A sweeper's filter housing has a service door at one end. This part seals it, since air drawn in there would bypass the broom chamber. Heights are taken from the deck, widths from the door's middle.
- The housing's frame is flat steel, 335 mm wide and 296 mm high. Its opening is 290 mm wide, from 68 to 269.6 mm up.
- The flat door is 335 mm wide and reaches from 31 to 296 mm.
- Two filter cartridges, together 289.8 mm wide, slide out through the opening.
- Two M6 knob studs pass through at 45 and 284 mm on the middle line and draw the door in until it stands 6 mm off the frame.
- The sheet parts may be slightly out of flat.
- The door is opened often, in dusty and damp yards. 300 are needed a year.

Both faces are flat, but welded sheet is never quite true, so the seal must be soft and take up unevenness. Foam sheet 8 mm thick, squeezed to 6 mm, gives 2 mm for that. It must be a soft closed-cell foam, since open cells would soak up water and let air through. Acrylic tape holds it to the door, so that it comes off with the door and goes back in the same place.

Strips laid round the opening would need joints at the corners, where air could leak in. One die-cut frame has no joints. Its outline follows the door at 335 × 265 mm. The window matches the opening, so no foam stands in the way of the cartridges.

That leaves a rim 22.5 mm wide at the sides, 26 mm at the top and 37 mm at the foot. The two 8 mm stud holes lie within the rim, with foam all round them. The window's corners have a 3 mm radius and the outer ones 6 mm.

The part in FreeCAD (millimetres):

```python
"""Door gasket, drawn lying flat: x runs across from the door's middle, y up from the deck, z through the foam."""

import FreeCAD as App
import Part
from FreeCAD import Vector

T_SHEET = 3.42
FILTER_SHELF = 68
BOX_DEPTH = 291
BOX_H = 274
BOX_RIM = 22
KNOB_Z = (45, BOX_H + 10)
PAD_T = 8


def rounded_plate(half_width, bottom, top, radius, thickness):
    """A plate centred on x = 0, with its four upright edges rounded."""
    box = Part.makeBox(2 * half_width, top - bottom, thickness, Vector(-half_width, bottom, 0))
    upright = [e for e in box.Edges if abs(e.CenterOfMass.z - thickness / 2) < 1e-6]
    return box.makeFillet(radius, upright)


low = KNOB_Z[0] - 14
t = PAD_T
window = True
hole = 8

plate = rounded_plate(BOX_DEPTH / 2 + BOX_RIM, low, BOX_H + BOX_RIM, 6, t)
if window:
    plate = plate.cut(rounded_plate(BOX_DEPTH / 2 - 0.5, FILTER_SHELF, BOX_H - T_SHEET - 1, 3, t))
for z in KNOB_Z:
    plate = plate.cut(Part.makeCylinder(hole / 2, t, Vector(0, z, 0)))

result = plate
Part.show(result)
```
